- An arm on an engraver's spindle slide, by which the vertical drive lifts the slide and a spring presses it down.
- Datum: spindle axis; y backward; z from the slide's top face.
- Slide: flat top from y 14.5 to 33.5, two M4 holes at x ±6, y 25.
- Lifting sleeve: 14 mm diameter at y 55; its flange meets the arm from below at z 11.
- Spring, 18 mm outside, sits on the arm round the sleeve.
- A guide screw with a 4 mm shoulder passes through at y 41.8.
- A sensor, M5 × 0.5, looks down at the flange from y 70.3.
- Loads at the sleeve: 280 N upward if the motor stalls, 45 N downward.
- Room: a slot 23 wide that the arm sinks through, and a turning drum, 24 mm in diameter, round the datum axis.
- Year's need: 400.

The stall load decides the section. At the foot's rear edge it bends the arm with 280 × 21.5 = 6,020 N mm. An arm 22 wide and 5 thick has 92 mm³ there, so 66 MPa. That is light for 6061, and I mill the bracket from one block.

The foot stands 11 high on the slide, from y 17 to 33.5, which leaves 5 mm to the drum. The arm runs on to y 78, past the sensor. Its 22 mm width leaves 0.5 a side in the slot.

Two M4 screws hold it, with heads sunk 4 mm. Lifting pries the foot about its front edge: 280 × 38 / 8 = 1,330 N, or 665 N a screw.

The sleeve slides in a 14.1 bore with a lead-in below, and the guide screw in a 4.2 hole. The sensor's thread goes right through, so its height can be set and locked with a nut.

The part in FreeCAD (millimetres):

```python
"""Lift bracket. Its foot is z = 0. The sleeve lifts the arm; the spring presses it down."""

import FreeCAD as App
import Part
from FreeCAD import Vector

Z = Vector(0, 0, 1)
BOTH = (-1, 1)
CLEAR = {2: 2.4, 2.5: 2.7, 3: 3.4, 4: 4.5, 5: 5.5}
LEAD_IN = 0.5
Z_OVERRUN = 1
TOP_Z = 89
Z_SCREW_Y = 55
SLIDE_REAR = 33.5
SLIDE_TOP = TOP_Z - Z_OVERRUN
ARM_HALF, ARM_Z, ARM_T, ARM_Y, ARM_SCREWS = 11, 99, 5, (17, 78), [(s * 6, 25) for s in BOTH]
SLEEVE_D = 14
KEEPER_R = 13.2
SURFACE_D = 5
SURFACE_R = 15.3


def block(x, y, z):
    """A box between pairs of limits."""
    return Part.makeBox(x[1] - x[0], y[1] - y[0], z[1] - z[0], Vector(x[0], y[0], z[0]))


def holes(points, out, d, depth, seat=None, sink=0):
    """Holes into the face whose normal is out. seat: a counterbore's diameter and depth; sink: a 90 degree mouth's diameter."""
    down = out * -1
    tools = []
    for p in points:
        at = Vector(*p)
        tools.append(Part.makeCylinder(d / 2, depth, at, down))
        if seat:
            tools.append(Part.makeCylinder(seat[0] / 2, seat[1], at, down))
        if sink:
            tools.append(Part.makeCone(sink / 2, d / 2, (sink - d) / 2, at, down))
    return tools


def seats(points, out, d, depth):
    """Fitting bores, each with its lead-in."""
    return holes(points, out, d, depth, sink=d + 2 * LEAD_IN)


SURFACE_Y = Z_SCREW_Y + SURFACE_R
ARM_TOP = ARM_Z + ARM_T

under, top = ARM_Z - SLIDE_TOP, ARM_TOP - SLIDE_TOP
bracket = block((-ARM_HALF, ARM_HALF), ARM_Y, (under, top))
bracket = bracket.fuse(block((-ARM_HALF, ARM_HALF), (ARM_Y[0], SLIDE_REAR), (0, under))).removeSplitter()

cuts = seats([(0, Z_SCREW_Y, under)], Z * -1, SLEEVE_D + 0.1, ARM_T)
cuts += holes([(0, Z_SCREW_Y - KEEPER_R, under)], Z * -1, 4.2, ARM_T)
cuts += holes([(0, SURFACE_Y, under)], Z * -1, SURFACE_D, ARM_T)
cuts += holes([(*p, top) for p in ARM_SCREWS], Z, CLEAR[4], top, seat=(8, 4))
for tool in cuts:
    bracket = bracket.cut(tool)

result = bracket.removeSplitter()
Part.show(result)
```
